The piston of a bottle-top dispenser draws in up to 10 mL of reagent and presses it out, within 60 µL in all. Heights are from the bottle's rim, in mm, with the piston down.
- Cylinder: borosilicate glass, bore 14.2, from height 42 to 143.4, chamfered over the top 1.
- The stroke ends on a flat floor at height 42 with a central Ø2.2 outlet. No air pocket may remain.
- Lift: 63.1 for 10 mL.
- Holder: an elastic cup over the upper end, from height 146.4 to its floor at 152.5, with a Ø13.5 bead inside at 148.1 to 149. It carries the piston both ways.
- Pressure: 0.44 bar when dispensing. The hand may press with 60 N.
- Water, ethanol and 20% hydrochloric acid at 15 to 40 °C; steam at 121 °C.
- 20,000 a year; each may be paired with its cylinder.

A soft sealing ring would wear and creep in steam. This piston has none: it is a plain glass rod that seals by a very small gap.

It is 14.19 mm thick, ground and lapped, then paired with a cylinder for 4 to 6 µm a side. At full lift about 37 mm still overlap. Water at 0.44 bar then leaks π d h³ Δp / (12 µ L) ≈ 1 µL/s through a 6 µm gap, which is small beside 60 µL.

Borosilicate glass resists the reagents and grows exactly as the cylinder does. A PTFE rod would grow about 14.2 × 0.00012 × 25 = 0.04 mm between 15 and 40 °C and jam.

The lower end is flat and lands on the floor, so hardly any air can stay there.

Near the top, a groove 0.35 mm deep takes the holder's bead. Its sloping sides let the bead snap in.

The model, in FreeCAD:

```python
"""Piston. It ends its stroke on the flat floor at height 42, and leaves hardly any room for air."""

import FreeCAD as App
import Part
from FreeCAD import Vector

SOCKET_FLOOR = 42
BORE = 14.2
PISTON_GAP = 0.01
PISTON_R, PISTON_TOP, GROOVE_H, GROOVE_DEPTH = (BORE - PISTON_GAP) / 2, 152.5, 148.5, 0.35
PISTON_SIDE = [(PISTON_R - 0.3, SOCKET_FLOOR), (PISTON_R, SOCKET_FLOOR + 0.3), (PISTON_R, GROOVE_H - 1.6),
               (PISTON_R - GROOVE_DEPTH, GROOVE_H - 1.2), (PISTON_R - GROOVE_DEPTH, GROOVE_H + 0.5), (PISTON_R, GROOVE_H + 1),
               (PISTON_R, PISTON_TOP - 1), (PISTON_R - 0.4, PISTON_TOP)]


def spin(*corners):
    """Revolves a half section."""
    points = [Vector(r, 0, h) for r, h in corners]
    face = Part.Face(Part.makePolygon(points + points[:1]))
    return face.revolve(Vector(0, 0, 0), Vector(0, 0, 1), 360)


result = spin((0, SOCKET_FLOOR), *PISTON_SIDE, (0, PISTON_TOP))
Part.show(result)
```
